At the end of a swinging arm, 280 mm from its pivot, a block must join three tubes to three nozzles for developer (2.38% TMAH), water and nitrogen without mixing them; 30 are needed a year. From the arm's top face and the centre of its 16 mm hole, the arm is 6 mm thick and 22 mm wide, with M4 screws coming up through it 13 mm either side along its length; the nozzles have M4 threads, point down, seal on the bottom of their holes and stand in a row across the arm 5 mm apart, so that each can pass over the wafer's centre. The tubes arrive along the arm from the pivot in M5 fittings 9 mm across flats, liquids come at up to 0.2 MPa, a parking funnel lies 49 mm below the arm's top, and a closed cover leaves 27 mm above it.

Three separate passages in one small block call for a material that resists developer and still holds fine threads. I mill it from PCTFE, which is harder than PTFE and creeps less under a tightened fitting.

The block is 36 x 20 x 24 mm. A 15.9 mm spigot goes down through the arm and ends 18 mm below it. Three M4 threads at 5 mm pitch leave 1 mm between them and just under 1 mm to the spigot's outside, so it could hardly be thinner.

The fittings need more room than the nozzles. Two inlets sit 12 mm apart at 8 mm height, and the middle one is raised to 18.5 mm, so all three are about 12 mm from each other. Raised like this, the middle inlet also passes over the blind hole of the screw beneath it.

Each passage is two straight drillings, 2.2 mm up from the nozzle and 2 mm in from the fitting. They meet inside, so no cross hole needs plugging.

The model, in build123d:

```python
"""Nozzle head. Stands on the arm at z = 0; three passages lead from the fittings at -x down to the nozzles."""

from build123d import *

SIDES = (-1, 1)
G18 = 9.728  # pipe thread G1/8
PITCH = {3: 0.5, 4: 0.7, 5: 0.8, 6: 1, 8: 1, 12: 1, 20: 1, G18: 0.907}  # metric threads are fine from M8
BLIND_M4 = 9.5
HEAD, HEAD_SPIGOT, HEAD_SCREWS = (36, 20, 24), (16, 24), 26
NOZZLE = (4, 5)
NOZZLE_PITCH = 5
NOZZLE_THREAD, HEAD_PASSAGE, HEAD_INLETS = 7, 2.2, [(-6, 8), (0, 18.5), (6, 8)]  # the inlets' y and z
PORT_DEEP = 7
CUT = Mode.SUBTRACT
UP = (0, 0, 1)
DOWN = (0, 0, -1)
LEFT = (-1, 0, 0)


def facing(way, x=0, y=0, z=0):
    """A place whose z axis points that way; on a wall, its y axis is up."""
    across = (1, 0, 0) if way[2] else Vector(UP).cross(Vector(way))
    return Location(Plane((x, y, z), across, way))


def corners(along, across, at=(0, 0)):
    """Four places on a rectangle, or two if one side is 0."""
    return sorted({(at[0] + a * along / 2, at[1] + b * across / 2) for a in SIDES for b in SIDES})


def rod(d, z0, z1, mode=Mode.ADD):
    with Locations((0, 0, (z0 + z1) / 2)):
        Cylinder(d / 2, abs(z1 - z0), mode=mode)


def holes(places, d, z0, z1):
    with Locations(*places):
        rod(d, z0, z1, CUT)


def drilled(places, d, depth):
    """Blind holes that end in the drill's point, entering against each place's z axis."""
    with Locations(*places):
        turned((0, 0), (0, -depth - 0.3 * d), (d, -depth), (d, 0), mode=CUT)


def tapped(places, m, depth):
    """Blind threads, drilled three pitches deeper."""
    drilled(places, m - PITCH[m], depth + 3 * PITCH[m])
    holes(places, m, -depth, 0)


def tapped_ports(ports):
    for place, m in ports.values():
        tapped([place], m, PORT_DEEP)


def slab(w, h, z0, z1, r=0, mode=Mode.ADD):
    with BuildSketch(Plane.XY.offset(z0), mode=Mode.PRIVATE) as outline:
        RectangleRounded(w, h, r) if r else Rectangle(w, h)
    add(Solid.extrude(outline.sketch.face(), (0, 0, z1 - z0)), mode=mode)


def turned(*profile, mode=Mode.ADD):
    """Revolves (diameter, z) or (diameter, z, corner radius) about z."""
    with BuildSketch(Plane.XZ, mode=Mode.PRIVATE) as section:
        Polygon(*[(p[0] / 2, p[1]) for p in profile], align=None)
        for d, z, radius in (p for p in profile if len(p) > 2):
            fillet(section.vertices().sort_by_distance((d / 2, z, 0))[0], radius)
    add(Solid.revolve(section.sketch.face(), 360, Axis.Z), mode=mode)


NOZZLE_OFFSETS = (-NOZZLE_PITCH, 0, NOZZLE_PITCH)  # developer, water, nitrogen
HEAD_PORTS = {name: (facing(LEFT, -HEAD[0] / 2, *at) * Rot(Z=90), 5) for name, at in zip(("developer", "rinse", "dry"), HEAD_INLETS)}
HEAD_OUTLETS = [facing(DOWN, 0, y, -HEAD_SPIGOT[1]) for y in NOZZLE_OFFSETS]

(length, w, h), (spigot, drop) = HEAD, HEAD_SPIGOT
with BuildPart() as head:
    slab(length, w, 0, h)
    fillet(head.edges().filter_by(Axis.Z).group_by(Axis.X)[-1], 2)
    rod(spigot - 0.1, -drop, 0)
    tapped([facing(DOWN, *p) for p in corners(HEAD_SCREWS, 0)], 4, BLIND_M4)
    tapped(HEAD_OUTLETS, NOZZLE[0], NOZZLE_THREAD)
    tapped_ports(HEAD_PORTS)
    for outlet, (inlet, _) in zip(HEAD_OUTLETS, HEAD_PORTS.values()):
        drilled([outlet], HEAD_PASSAGE, drop + inlet.position.Z + 1.5)
        drilled([inlet], HEAD_PASSAGE - 0.2, length / 2 + 0.5)

result = head.part
```
